Two of these stand in the tail corners of an indoor tow cart's welded frame, one each side, and hold the removable 4 mm rear panel; that makes 500 a year. Five M8 × 12 button screws come through the panel on a vertical line, 40, 105, 144, 217 and 241 mm above the floor. The side wall's inner face is 14 mm outboard of that line, and the post is welded to it. The wall's lower edge is at 25 mm, and at 264 mm its top begins to bend inward over the post. The panel comes off for service and carries no towing load, only knocks.

The screws have 12 − 4 = 8 mm left behind the panel, so I make the post from 8 mm S235 plate. The M8 threads are cut straight into it, 6.4 turns deep, and the screw ends finish flush. No nuts are needed in a corner where a spanner hardly fits.

It is a plain laser-cut strip, 28 mm wide, with the holes on its centre line. That puts one edge against the wall for the weld, and a post without a hand fits either side. It runs from 25 to 256 mm above the floor, 8 mm short of the wall's bend. The holes are tapped after welding, so heat and spatter can't spoil the threads. A tap follows its hole, though, so the welding jig must hold the post in line with the panel, whose 9 mm holes leave each screw 0.5 mm all round.

The part in build123d (millimetres):

```python
"""Rear post."""

from build123d import *

SKIRT = 25
PLATE_T = 8
REAR_SCREW_Z = (40, 105, 144, 217, 241)
POST_W, POST_TOP = 28, 256


def across(y):
    """Sketch plane x, z; it looks to the rear."""
    return Plane.XZ.offset(-y)


def outline(corners, radius=0):
    """A polygon with rounded corners; a third number is that corner's own radius."""
    with BuildSketch() as sketch:
        with BuildLine():
            Polyline([c[:2] for c in corners], close=True)
        make_face()
        radii = [c[2] if len(c) > 2 else radius for c in corners]
        for r in sorted(set(radii) - {0}):
            spots = [Vector(c[:2]) for c, own in zip(corners, radii) if own == r]
            fillet([v for v in sketch.vertices() if any((Vector(v) - s).length < 1e-4 for s in spots)], r)
    return sketch.sketch


def rect(u0, u1, v0, v1, radius=0):
    return outline([(u0, v0), (u1, v0), (u1, v1), (u0, v1)], radius)


def discs(spots, diameter):
    with BuildSketch() as sketch:
        with Locations(*spots):
            Circle(diameter / 2)
    return sketch.sketch


def pad(plane, shape, height, mode=Mode.ADD):
    """Extrudes a shape from a plane, along the way it looks."""
    with BuildSketch(plane) as sketch:
        add(shape)
    extrude(sketch.sketch, amount=height, dir=plane.z_dir, mode=mode)


def cut(plane, shape, depth):
    """Cuts a shape in behind a plane."""
    pad(plane, shape, -depth, Mode.SUBTRACT)


def holes(plane, spots, diameter, depth):
    cut(plane, discs(spots, diameter), depth)


with BuildPart() as part:
    pad(across(PLATE_T), rect(-POST_W / 2, POST_W / 2, SKIRT, POST_TOP, 1), PLATE_T)
    holes(across(0), [(0, z) for z in REAR_SCREW_Z], 8, PLATE_T)

result = part.part
```
